This spindle carries one drill chuck, on a B10 taper, in a four-spindle drill head, at up to 3,000 rpm, 3.8 N m when the drill stalls and 700 N of thrust. Depths are from the top face of its carrier: a 22-tooth gear with an 8 mm bore and a 2 x 2 x 6 mm key lies between 3.3 and 11.3 mm, an 8 x 22 x 7 mm ball bearing between 12 and 19 mm, an 8 x 21 mm needle thrust bearing ends at 25 mm with its rollers exposed downward, a 12 x 21 x 5 mm ball bearing lies between 39 and 44 mm, and the chuck's back is at 50 mm. The carrier's bore is 21 mm below the needles, the spindle goes in from below, nothing may rise above the top face, and 1,600 are made a year.

Rollers running directly on the spindle need 58 HRC or more, so it is 16MnCr5, case-hardened to 60 HRC and ground between centres.

A collar of 20.5 mm, 3 mm thick, gives the rollers their track and clears the bore by 0.25 mm. Above it a single 7.99 mm diameter takes thrust bearing, ball bearing and gear, all fitted from the top. At the keyway about 6.8 mm of it is sound, and a stalled drill makes 16 x 3,800 / (π x 6.8³) = 62 MPa there. A circlip above the gear holds the spindle when the drill is withdrawn.

Below the collar a 14.5 mm shank ends in a shoulder for the lower bearing, whose 12.01 mm seat is a light press fit. The top end stays bare, 0.8 mm below the carrier's face, so it can stand on an anvil while the chuck is driven onto its taper.

CAD program (FreeCAD, mm):

```python
"""Spindle."""

import FreeCAD as App
import Part
from FreeCAD import Vector

face = 8
upper_bearing, lower_bearing = (8, 22, 7), (12, 21, 5)
thrust_needles = (8, 21, 2)
race_t = 1
tight = 0.01
slip = 0.01
edge = 0.5
relief_w, relief_depth = 1.1, 0.2  # grinding relief at shoulders
centre_d, centre_depth = 2.3, 2  # centre holes for grinding
boss_h = 44
pocket_depth = 12
ledge_t = 3
upper_z = -pocket_depth - upper_bearing[2]
thrust_z = upper_z - ledge_t
collar_top = thrust_z - race_t - thrust_needles[2]
chuck_z = -50
taper_d, taper_l, taper_over, taper_rate = 10.094, 14.5, 3.5, 0.04988  # B10 chuck taper, ISO 239
taper_tip, taper_root = chuck_z - taper_l, chuck_z + taper_over
thrust_collar_d, thrust_collar_t, shank_d, shoulder_z = 20.5, 3, 14.5, lower_bearing[2] - boss_h  # the thrust needles run on the collar
spindle_seat_d, spindle_top, clip_groove_d, clip_groove_w = upper_bearing[0], -0.8, 7.6, 0.9  # groove to DIN 471
spindle_key = (2, 6)
spindle_key_depth = 1.2
wave_gap = 0.7  # a wave washer under the gear preloads upper bearing and thrust needles
spindle_gear_z = wave_gap - pocket_depth
spindle_key_z, clip_z = spindle_gear_z + face / 2, spindle_gear_z + face
end_chamfer = 0.3


def taper_at(z):
    return taper_d + (z - chuck_z) * taper_rate


def groove(d, z, width=relief_w, depth=relief_depth):
    """The ring that cuts a groove in diameter d, from z upward."""
    base = Vector(0, 0, z)
    return Part.makeCylinder(d / 2 + 0.5, width, base).cut(Part.makeCylinder(d / 2 - depth, width, base))


def make_key(width, length):
    r = width / 2
    h = length / 2 - r
    outline = [
        Part.Arc(Vector(0, r, h), Vector(0, 0, h + r), Vector(0, -r, h)),
        Part.LineSegment(Vector(0, -r, h), Vector(0, -r, -h)),
        Part.Arc(Vector(0, -r, -h), Vector(0, 0, -h - r), Vector(0, r, -h)),
        Part.LineSegment(Vector(0, r, -h), Vector(0, r, h)),
    ]
    return Part.Face(Part.Wire([c.toShape() for c in outline])).extrude(Vector(width, 0, 0))


journal, seat, collar_foot = lower_bearing[0] + tight, spindle_seat_d - slip, collar_top - thrust_collar_t

# corners of the half section (diameter, height)
corners = [
    (0, taper_tip + centre_depth),
    (centre_d, taper_tip),
    (taper_at(taper_tip) - 2 * edge, taper_tip),
    (taper_at(taper_tip + edge), taper_tip + edge),
    (taper_at(taper_root), taper_root),
    (journal - 2 * end_chamfer, taper_root),
    (journal, taper_root + end_chamfer),
    (journal, shoulder_z),
    (shank_d, shoulder_z),
    (shank_d, collar_foot),
    (thrust_collar_d, collar_foot),
    (thrust_collar_d, collar_top),
    (seat, collar_top),
    (seat, spindle_top - end_chamfer),
    (seat - 2 * end_chamfer, spindle_top),
    (centre_d, spindle_top),
    (0, spindle_top - centre_depth),
]

section = Part.makePolygon([Vector(d / 2, 0, z) for d, z in corners + corners[:1]])
spindle = Part.Face(section).revolve(Vector(0, 0, 0), Vector(0, 0, 1), 360)

# fillet where the shank meets the collar
r = shank_d / 2 + 0.5
foot_edges = [
    e
    for e in spindle.Edges
    if e.BoundBox.XMax < r
    and e.BoundBox.ZMin > collar_foot - 0.1
    and e.BoundBox.ZMax < collar_foot + 0.1
]
spindle = spindle.makeFillet(edge, foot_edges)

for d, z in ((journal, shoulder_z - relief_w), (seat, collar_top)):
    spindle = spindle.cut(groove(d, z))
spindle = spindle.cut(groove(seat, clip_z, clip_groove_w, (seat - clip_groove_d) / 2))
spindle = spindle.cut(
    make_key(*spindle_key).translated(Vector(spindle_seat_d / 2 - spindle_key_depth, 0, spindle_key_z))
)

result = spindle.removeSplitter()
Part.show(result)
```
